This part hangs a drone's stabilised camera, 0.6 kg in all, from two rods. Datum: the camera's vertical axis, x forward, mm.

Above it, clamp blocks on the rods take M3 screws at (±26, ±87). Below it, four rubber balls carry the camera; their 8 mm necks snap into 2 mm plates at (±28, ±40). Two M3 safety bolts pass at (0, ±40). A 6 mm cable comes from the front through a clip, held by an M4 screw at (28, 11), and turns down along the axis to a part that moves on the balls. Under the plate a housing is closed by four M3 screws, heads 5.7 across, at radius 24.5, at -22.5° and every 90°. They must come out upward with everything in place.

The battery's front stands at x = -44 and a hanger at x = 40. Landings reach 5 g. Sixty a year.

All the interfaces lie in one plane, and the balls ask for 2 mm, so this is a 2 mm plate of 6061-T6, laser-cut, deburred and anodised. It measures 76 x 186 mm, which reaches past the clamp screws at the sides and stays clear of battery and hanger.

A 36 mm eye gives the cable room to bend down and to move with the camera. Four 6.5 mm holes round it let the housing's screws and a key through, with about 3 mm of metal left between hole and eye.

Toward each rod a 46 x 30 mm window saves weight and leaves two 15 mm strips. At 5 g each side carries 15 N. At the window's inner end that makes 15 N × 36 mm / 20 mm³ = 27 MPa, so the strips are strong enough. Screw holes are 3.4 mm, the clip's is 4.5 mm, and the balls' are 8 mm.

The model, in build123d:

```python
"""Gimbal top plate."""

import math
from build123d import *

M3_CLEAR = 3.4
M4_CLEAR = 4.5
PLATE_T = 2
CORD_CLIP_SCREW = 11
ROD_Y = 77.5
CLAMP_SCREW = 9.5
RAIL_Y = ROD_Y + CLAMP_SCREW
RAIL_EDGE = 93
GIMBAL_CLAMPS, GIMBAL_PLATE, GIMBAL_EYE_D, GIMBAL_CLIP_X = (-26, 26), (76, 100), 36, 28
BALLS = [(x, y) for x in (-28, 28) for y in (-40, 40)]
BALL_NECK = 8
RETAINERS = [(0, -40), (0, 40)]
HOUSING_SCREW_R = 24.5
HOUSING_TURN, KEY_HOLE = -22.5, 6.5  # so turned, the housing's screws lie clear of the cable and come out through the top plate


def turned(x, y, degrees):
    a = math.radians(degrees)
    return x * math.cos(a) - y * math.sin(a), x * math.sin(a) + y * math.cos(a)


def ring_of(radius, count, start=0):
    return [turned(radius, 0, start + k * 360 / count) for k in range(count)]


HOUSING_HOLES = ring_of(HOUSING_SCREW_R, 4, HOUSING_TURN)

with BuildPart() as plate:
    with BuildSketch():
        RectangleRounded(GIMBAL_PLATE[0], 2 * RAIL_EDGE, 6)
        Circle(GIMBAL_EYE_D / 2, mode=Mode.SUBTRACT)
        with Locations((0, -66), (0, 66)):
            RectangleRounded(46, 30, 8, mode=Mode.SUBTRACT)
        with Locations(*BALLS):
            Circle(BALL_NECK / 2, mode=Mode.SUBTRACT)
        with Locations(*RETAINERS, *[(x, y) for x in GIMBAL_CLAMPS for y in (-RAIL_Y, RAIL_Y)]):
            Circle(M3_CLEAR / 2, mode=Mode.SUBTRACT)
        with Locations((GIMBAL_CLIP_X, CORD_CLIP_SCREW)):
            Circle(M4_CLEAR / 2, mode=Mode.SUBTRACT)
        with Locations(*HOUSING_HOLES):
            Circle(KEY_HOLE / 2, mode=Mode.SUBTRACT)
    extrude(amount=PLATE_T)

result = plate.part
```
